Under the ABS roof of a housing, a barrier must keep liquid that falls through an 11 mm wide slot away from electrics on both sides, while a 6 mm blade travels along the slot. With x from the slot's closed, rounded end and heights from the top of the rail below: the roof's underside is at 17.5 up to x = 73, falls at 45°, and is at 5.5 from x = 85 to the end wall at about x = 270, but only to 23 either side of the slot's centreline, from where it rises at 45° to 17.5 again; the rail starts at x = 10, its top is flat to 42 either side of that line but for a 14 mm slot along its middle, which rubber lips that reach 11 to each side cover from x = 30 on, and a 4 mm foam strip, squeezed to 2.5, seals the barrier to it. Nothing loads it but the foam, and 300 are needed a year.

The barrier is a U round the slot, in ABS so that it cements to the roof. At 300 a year a mould isn't worth its cost, so it is cut from plate, lying flat on its underside.

It is 15 high, which fills the space from squeezed foam to roof. Its top follows the roof down at 45° to 3 high. The legs stand 12 from the centreline, clear of the blade and 1 clear of the rail's lips, and are 4.5 thick to give the cement and the foam a face.

The slot begins 10 mm before the rail does, so drips there would miss the rail. The U's closed end therefore keeps a floor 3 thick under the slot's end, open toward the rail. At the end wall two wings, 10 thick, reach 42 to each side and carry the seal across the rail's flat top.

The wings alone don't shut that end. They are only 3 high, while the roof rises from 23 outward and leaves up to 12 open above them, and the barrier ends about 1.5 short of the end wall, so splashes could pass round the legs and over the wings to the electrics. Before the housing is fitted, that 1.5 gap is therefore filled from below with neutral-cure silicone over the full 3 height, from each leg's inner face to its wing's tip. That closes the way to the space above the wings, so they can stay 3 high.

The part in CadQuery (millimetres):

```python
"""Slot wall. Cemented under the roof, but for the outer ends of its wings. Silicone fills the 1.5 between its wings and the end wall. Its floor lies under the end of the slot, and drains into the rail.

The slot's closed end is at x = -496 here, and z = 0 is the wall's underside, 2.5 above the rail's top.
"""

import math
import cadquery as cq

SIDES = (-1, 1)  # near, far


def sin(a):
    return math.sin(math.radians(a))


def cos(a):
    return math.cos(math.radians(a))


def tan(a):
    return math.tan(math.radians(a))


def polar(length, angle):
    return cq.Vector(length * cos(angle), length * sin(angle))


KNEE = cq.Vector(310, 531)
CALF_ANGLE = 30
FORK_AT, FORK_LENGTH, FORK_ANGLE = 283, 285, 46
TRAVEL = (-389, 347)  # carriage, from buffer to buffer
FORK_PIVOT = KNEE - polar(FORK_AT, CALF_ANGLE) - polar(FORK_LENGTH, CALF_ANGLE + FORK_ANGLE)
RAIL_W = 100
WALL = 2.5
TOP_Z = 88
RECESS_Z = 76
RECESS_PAST = 17
RECESS_SLOPE = 45
RECESS_EDGE_R = 6
SLOT_W, SLOT_X = 11, (-496, 376)  # the blade's slot runs on into both housings, as far as the stroke needs
SLOT_WALL_X, SLOT_WALL_Y, SLOT_WALL_H = (-502, -227.5), (12, 16.5), 15  # a trough that shuts the slot off from the electrics
SLOT_FLOOR_END = -482
SLOT_FLOOR_T = 3
SLOT_FLANGE = (10, 42)
SLOT_WALL_R = 2
RECESS_X = [round(FORK_PIVOT.x) + end + s * RECESS_PAST for end, s in zip(TRAVEL, SIDES)]
SLOT_WALL_Z = TOP_Z - WALL - SLOT_WALL_H


def rounded_outline(corners):
    """A closed outline from (x, y) or (x, y, radius) corners."""
    points = [c[:2] for c in corners]
    outline = cq.Sketch().polygon(points + points[:1])
    for x, y, r in (c for c in corners if len(c) == 3):
        outline = outline.reset().vertices(cq.selectors.NearestToPointSelector((x, y, 0))).fillet(r)
    return outline.reset()


def both_sides(half):
    return half + [(c[0], -c[1], *c[2:]) for c in reversed(half)]


def slot_wall_plan():
    """A U round the slot, with flanges that span the rail's roof at the housing's end wall."""
    (x0, x1), (inner, outer), (thick, reach) = SLOT_WALL_X, SLOT_WALL_Y, SLOT_FLANGE
    half = [(x0, -outer, 5), (x1 - thick, -outer, 5), (x1 - thick, -reach), (x1, -reach), (x1, -inner), (SLOT_FLOOR_END, -inner, 5)]
    return rounded_outline(both_sides(half))


def slot_wall_step(inset=WALL):
    """The two corners, in the side view, at which the wall's top follows the roof down into the recess."""
    x, z, drop = RECESS_X[0] - inset * tan(RECESS_SLOPE / 2), RECESS_Z - inset - SLOT_WALL_Z, TOP_Z - RECESS_Z
    return [(x - drop / tan(RECESS_SLOPE), z + drop, RECESS_EDGE_R - inset), (x, z, RECESS_EDGE_R + inset)]


(x0, x1), (high, low) = SLOT_WALL_X, slot_wall_step()
side = (
    cq.Workplane("XZ")
    .placeSketch(rounded_outline([(x0, 0), (x1, 0), (x1, low[1], SLOT_WALL_R), low, high, (x0, SLOT_WALL_H)]))
    .extrude(RAIL_W / 2, both=True)
)
slot_floor = (
    cq.Workplane("XY", origin=(SLOT_X[0] + 15, 0, SLOT_FLOOR_T))
    .slot2D(32, SLOT_W + 2)
    .extrude(SLOT_WALL_H)
)
wall = (
    cq.Workplane("XY")
    .placeSketch(slot_wall_plan())
    .extrude(SLOT_WALL_H)
    .intersect(side)
    .cut(slot_floor)
)

result = wall
```
